On each side of a washing robot, a lifting shaft and the rear pin of a levelling link need a firm seat on a 3 mm side plate. Seen from the shaft's axis (y rearward, z up), the 10 mm link pin lies at 21.2/−47.5, two M6 screws for the pin's inner support pass at 44.2/−47.5 and 66.2/−47.5, and M6 screws come through the side plate at 32/4 and 10/−26. The 16 mm journal runs in a flanged plastic bush, 18 mm outside with a 1 mm flange, and the shaft's shoulder stands 16.5 mm inside the side plate. A collision loads the link with up to 3800 N; twenty are needed a year, for wet outdoor use.

What matters is the distance between shaft and link pin, because it keeps the robot's head level. Both holes are therefore finished in one set-up: an 18 H7 seat for the bush and a 10 H7 hole for the pin.

The plate is 15 mm thick. With the bush's flange that leaves 0.5 mm of end play at the shaft's shoulder. It also gives the pin a long seat: if plate and inner support share the 3800 N, the pressure is 1900/(10 × 15) = 13 MPa.

I mill it from 6061-T6 plate, since 3 mm sheet gives a bush or a thread too little depth. The outline is simply a band round the holes. The side plate's two screws find M6 threads in it, and the support's two screws pass through clearance holes.

All holes run right through, so the same plate serves left and right. The bush goes in from the robot's inside, though, and that is one face on the left and the other on the right. So the 18 mm bore has a 0.3 mm lead-in at both ends: with one at the right plate's inner face only, the left bush would meet a sharp edge. The plate is anodised.

The model, in CadQuery:

```python
"""Pivot plate. Carries the cross shaft's bush and the level link's pin.
The shaft's axis is z; x points rearward and y up, which are y and z in the brief."""

import math
import cadquery as cq


def sin(degrees):
    return math.sin(math.radians(degrees))


def cos(degrees):
    return math.cos(math.radians(degrees))


CLEAR = {3: 3.4, 4: 4.5, 5: 5.5, 6: 6.6, 8: 9, 10: 11, 16: 17.5}  # clearance holes
LINK_SPAN, LINK_TILT = 52, 24  # from the shaft's axis to the link pin, and how many degrees that line leans rearward from straight down
LINK_BACK, LINK_DROP = LINK_SPAN * sin(LINK_TILT), LINK_SPAN * cos(LINK_TILT)
JOURNAL_D = 16
PIVOT_PLATE_T = 15
PIVOT_PLATE_HOLES = ((32, 4), (10, -26))
KNUCKLE_PIN = 10
CHEEK_SCREWS = (23, 45)


def hull(*circles):
    """The outline that a band takes round circles (x, y, radius), given anticlockwise."""
    touches = []
    for (x0, y0, r0), (x1, y1, r1) in zip(circles, circles[1:] + circles[:1]):
        out = math.atan2(y1 - y0, x1 - x0) - math.acos((r0 - r1) / math.hypot(x1 - x0, y1 - y0))
        ux, uy = math.cos(out), math.sin(out)
        touches.append(((x0 + r0 * ux, y0 + r0 * uy), (x1 + r1 * ux, y1 + r1 * uy)))
    outline = cq.Workplane("XY").moveTo(*touches[0][0])
    for (_, b), (c, _) in zip(touches, touches[1:] + touches[:1]):
        outline = outline.lineTo(*b).tangentArcPoint(c, relative=False)
    return outline.close()


PIVOT_PLATE_OUTLINE = ((0, 0, 16), (LINK_BACK, -LINK_DROP, 14), (LINK_BACK + CHEEK_SCREWS[1], -LINK_DROP, 10), (*PIVOT_PLATE_HOLES[0], 10))

plate = (
    hull(*PIVOT_PLATE_OUTLINE)
    .extrude(PIVOT_PLATE_T)
    .faces(">Z")
    .workplane(origin=(0, 0, 0))
    .hole(JOURNAL_D + 2)  # H7
    # a lead-in at both ends: the bush enters at z = 0 on the left plate, and at the top on the right one
    .edges("%CIRCLE")
    .edges(cq.selectors.RadiusNthSelector(0))
    .chamfer(0.3)
)
plate = (
    plate.faces(">Z")
    .workplane(origin=(0, 0, 0))
    .pushPoints([(LINK_BACK, -LINK_DROP)])
    .hole(KNUCKLE_PIN)  # H7
    .pushPoints([(LINK_BACK + x, -LINK_DROP) for x in CHEEK_SCREWS])
    .hole(CLEAR[6])
    .pushPoints(PIVOT_PLATE_HOLES)
    .hole(6)  # M6
)

result = plate
```
